This part joins a prosthetic hand to its forearm and lets the hand turn 102° each way. Its visible ring should match a 50 mm wrist.

Positions in mm from the ring's rear face, plus toward the elbow:
- Palm neck: bore 34.1, from -11.2 to -3; four M2.5 screws point inward at -7.5, at ±38° and ±158° from the top.
- Front bush: bore 32, to 8.2, with a 38 thrust face at 0.05; an O-ring 29 x 1.5 seals in it at 2.2.
- Two fixed 2.8 dogs at 11, ±114° from the top, reach in to radius 13.8 and keep the hand on.
- Hard ring behind them, bonded to the hub: bore 24.1, from 12.5 to 17.5, with a 2 mm key pin at 15, at the top.
- Stop pin, 3 mm, at 10.5, at the top.
- Rear bush: bore 24, from 17.9 to 23.9.
- Leads coil inside the palm end, 23.2 across.

A press of 135 N loads the bushes with 585 N in front and 450 N behind, and twists with 5 N m. Sweat. Ten a year.

Nearly every interface is round and on one axis, so the hub is turned from 6061-T6 bar and then cross-drilled. Anodising protects it from sweat.

From the hand end it has a 34 mm spigot for the neck, a 49.5 mm flange that is the visible ring, a 31.94 mm front journal and a 23.96 mm rear one. Behind the flange the diameters fall toward the elbow, so ring and bushes all slide on from that end.

The spigot's bore is 24 mm. That clears the coiled leads and leaves a 5 mm wall for the M2.5 threads. Inside the flange the bore narrows to 20 mm, which keeps 2 mm of wall under the rear journal. There 450 N x 8.4 mm bends it with only about 5 MPa.

A groove with a 27 mm floor, from 8.5 to 12.5, gives the dogs their track. The hard ring seats against the shoulder at 12.5 and forms the groove's rear flank, so the dogs pull on hard steel and not on aluminium. Their pull drives the ring off the shoulder, toward the elbow, so its bond and the key pin have to hold it. Undersized holes hold the stop pin and the key pin by a press fit.

CAD program (FreeCAD, mm):

```python
"""Wrist hub. The hand's half of the wrist; its flange is the bright ring."""

import math

import FreeCAD as App
import Part
from FreeCAD import Vector

RUN = 0.04  # off the rear journal, which runs in its bush
TIGHT = 0.02
DOWEL = 2
SCREW = 2.5
NECK_END = -3
NECK_SEAT = 34.1
SPIGOT_END = -11
FLANGE = 49.5
NECK_SCREW_X = -7.5
NECK_SCREW_ANGLES = (38, -38, 158, -158)
JOURNAL, REAR_JOURNAL, JOURNAL_END, WRIST_BORE, SPIGOT_BORE, SPIGOT_MOUTH = 32, 24, 24.5, 20, 24, 2
SEAL_X = 2.2
SEAL_WIDTH = 2
SEAL_FLOOR = 29.5
LOCK_FRONT = 8.5
LOCK_BACK = 12.5
LOCK_FLOOR = 27
WRIST_STOP = 3
WRIST_STOP_X = (LOCK_FRONT + LOCK_BACK) / 2
DETENT_WIDTH = 5
DETENT_X = LOCK_BACK + DETENT_WIDTH / 2


def rod(diameter, z0, z1):
    return Part.makeCylinder(diameter / 2, z1 - z0, Vector(0, 0, z0))


# a round piece of the wrist: Z along the arm, Y up
def radial(angle, x, diameter, r0, r1):
    """A rod pointing outward from the wrist axis, x along it, so far from the top toward the little finger's side."""
    a = math.radians(angle)
    outward = Vector(math.sin(a), math.cos(a), 0)
    return Part.makeCylinder(diameter / 2, r1 - r0, outward * r0 + Vector(0, 0, x), outward)


def turned(*profile):
    """A round piece from its half section (radius, z)."""
    points = [Vector(r, 0, z) for r, z in profile]
    face = Part.Face(Part.makePolygon(points + points[:1]))
    return face.revolve(Vector(0, 0, 0), Vector(0, 0, 1), 360)


LEAD_IN = 0.5
SPIGOT, HUB_JOURNAL, HUB_REAR = NECK_SEAT - 0.1, JOURNAL - 0.06, REAR_JOURNAL - RUN
HUB_STEPS = [(HUB_REAR - 2 * LEAD_IN, JOURNAL_END), (HUB_REAR, JOURNAL_END - LEAD_IN), (HUB_REAR, LOCK_BACK), (LOCK_FLOOR, LOCK_BACK), (LOCK_FLOOR, LOCK_FRONT),
             (HUB_JOURNAL - 0.6, LOCK_FRONT), (HUB_JOURNAL, LOCK_FRONT - 0.3), (HUB_JOURNAL, 0), (FLANGE - 2 * LEAD_IN, 0)]


def radii(steps):
    return [(diameter / 2, x) for diameter, x in steps]


spigot, flange, bore = SPIGOT / 2, FLANGE / 2, WRIST_BORE / 2
hub = turned((SPIGOT_BORE / 2, SPIGOT_END + SPIGOT_MOUTH), (SPIGOT_BORE / 2 + SPIGOT_MOUTH, SPIGOT_END), (spigot - LEAD_IN, SPIGOT_END), (spigot, SPIGOT_END + LEAD_IN), (spigot, NECK_END),
             (flange - LEAD_IN, NECK_END), (flange, NECK_END + LEAD_IN), (flange, -LEAD_IN), *radii(HUB_STEPS[::-1]),
             (bore + LEAD_IN, JOURNAL_END), (bore, JOURNAL_END - LEAD_IN), (bore, NECK_END + (SPIGOT_BORE - WRIST_BORE) / 2), (SPIGOT_BORE / 2, NECK_END))
hub = hub.cut(rod(FLANGE, SEAL_X - SEAL_WIDTH / 2, SEAL_X + SEAL_WIDTH / 2).cut(rod(SEAL_FLOOR, 0, JOURNAL_END)))
for angle in NECK_SCREW_ANGLES:
    hub = hub.cut(radial(angle, NECK_SCREW_X, SCREW, 10, flange))
for x, pin in ((WRIST_STOP_X, WRIST_STOP), (DETENT_X, DOWEL)):
    hub = hub.cut(radial(0, x, pin - TIGHT, 5, flange))

result = hub
Part.show(result)
```
